A steel pushrod, 2 mm thick, runs under the tail boom of a model helicopter from a servo to the tail rotor's crank. The two ball joints are 386 mm apart, and the servo can push with 29 N. Unsupported, the rod would buckle, so it needs a support about halfway.

The boom is an anodised aluminium tube, 16 mm across, with a drive belt inside, so nothing may pierce it. At the chosen place the rod's axis runs 22 mm below the boom's axis and 0.6 mm to the helicopter's right of it when the servo is centred. As the servo swings, the rod slides about 5 mm each way, dips by up to 0.8 mm there and moves up to 0.4 mm further to the right. It must never bind, since the gyro corrects the tail through it all the time.

Two brace rods pass 13 mm to either side, about 28 mm below the boom's axis. The part can be slid on from the boom's end before the tail is fitted. 2,000 are needed a year.

First, the buckling check. A 2 mm steel rod 386 mm long gives way at about 10 N, well under the servo's 29 N. Held near the middle, its longer span of about 200 mm stands some 37 N.

The part is a ring with a tongue, 4 mm wide, moulded in plain PA6, on which a steel rod slides quietly without oil. The ring's bore is 16.08 mm, so it slides along the tube and leaves a thin film for glue; the boom needs no hole. Its wall is 1.8 mm.

The tongue tapers to 6 mm at its tip, well clear of the braces. Its eye is 3.4 mm, which leaves 0.7 mm round the rod, and it sits 22.2 mm below the boom's axis. That is 0.2 mm lower than the rod at rest, because the rod only dips as the servo swings. Before the glue sets, the ring is turned 1.6° on the boom, so that the eye hangs in line with the rod. At full swing the rod just rests on the eye, which bends it by less than 0.1 mm; with the tongue hung plumb it would be 0.5 mm. The wall under the eye is 1.3 mm.

The model, in CadQuery:

```python
"""Rod guide. The boom's axis is Z, through the origin; -Y points down to the rod."""

from math import cos, hypot, radians, sin
import cadquery as cq

SLIDER_BEARING = (5, 8, 2)
BALL_STAND = 4.5
HALF = 17
SHEET = 1.2
OUTSIDE = HALF + SHEET
BOOM_D = 16
BOOM_Z = 116
TAIL_SERVO_AT = (67, 78)
TAIL_SERVO_ANGLE = 47
MINI = (35, 15, 20, 43, 9, 10, 8.7)
EAR_T = 2
HORN_TO = 14.5
TAIL_Y = 475
TAIL_X = -37
TAIL_LINK_L = 11.5
YOKE_T = 4
YOKE_BOSS = 3
YOKE_X = TAIL_X + TAIL_LINK_L
RING_WEB = 1
RING_W = 2 * SLIDER_BEARING[2] + RING_WEB
RING_X = YOKE_X + YOKE_T / 2 + YOKE_BOSS + RING_W / 2
FORK_L = 16
CRANK_Y = TAIL_Y - FORK_L + 0.4
CRANK_ARM = 18
CRANK_ARM_Z = -18.2
RING_WALL = 1.8
ROD_GUIDE_Y, ROD_GUIDE_W, ROD_GUIDE_HOLE, ROD_GUIDE_FOOT = 258, 4, 3.4, 3
Z = cq.Vector(0, 0, 1)


def tail_servo_spot(along, across):
    c, s = cos(radians(TAIL_SERVO_ANGLE)), sin(radians(TAIL_SERVO_ANGLE))
    return TAIL_SERVO_AT[0] + along * c - across * s, TAIL_SERVO_AT[1] + along * s + across * c


TAIL_HORN_BALL = cq.Vector(HORN_TO + BALL_STAND - OUTSIDE - EAR_T, *tail_servo_spot(MINI[4], 0)) + Z * MINI[5]
CRANK_BALL = cq.Vector(RING_X + CRANK_ARM, CRANK_Y, BOOM_Z + CRANK_ARM_Z - BALL_STAND)
ROD_AT_GUIDE = TAIL_HORN_BALL + (CRANK_BALL - TAIL_HORN_BALL) * ((ROD_GUIDE_Y - TAIL_HORN_BALL.y) / (CRANK_Y - TAIL_HORN_BALL.y))
ROD_GUIDE_DROP = round(hypot(ROD_AT_GUIDE.x, BOOM_Z - ROD_AT_GUIDE.z) + 0.2, 1)

foot = ROD_GUIDE_FOOT
leg = (
    cq.Workplane("XY")
    .polyline([(7, -6), (foot, -ROD_GUIDE_DROP - foot), (-foot, -ROD_GUIDE_DROP - foot), (-7, -6)])
    .close()
    .extrude(ROD_GUIDE_W / 2, both=True)
    .edges("|Z")
    .edges("<Y")
    .fillet(foot - 0.2)
)
bore = cq.Workplane("XY").circle(BOOM_D / 2 + 0.04).extrude(ROD_GUIDE_W, both=True)
rod_hole = (
    cq.Workplane("XY")
    .center(0, -ROD_GUIDE_DROP)
    .circle(ROD_GUIDE_HOLE / 2)
    .extrude(ROD_GUIDE_W, both=True)
)
guide = (
    cq.Workplane("XY")
    .circle(BOOM_D / 2 + RING_WALL)
    .extrude(ROD_GUIDE_W / 2, both=True)
    .union(leg)
    .cut(bore)
    .cut(rod_hole)
)

result = guide
```
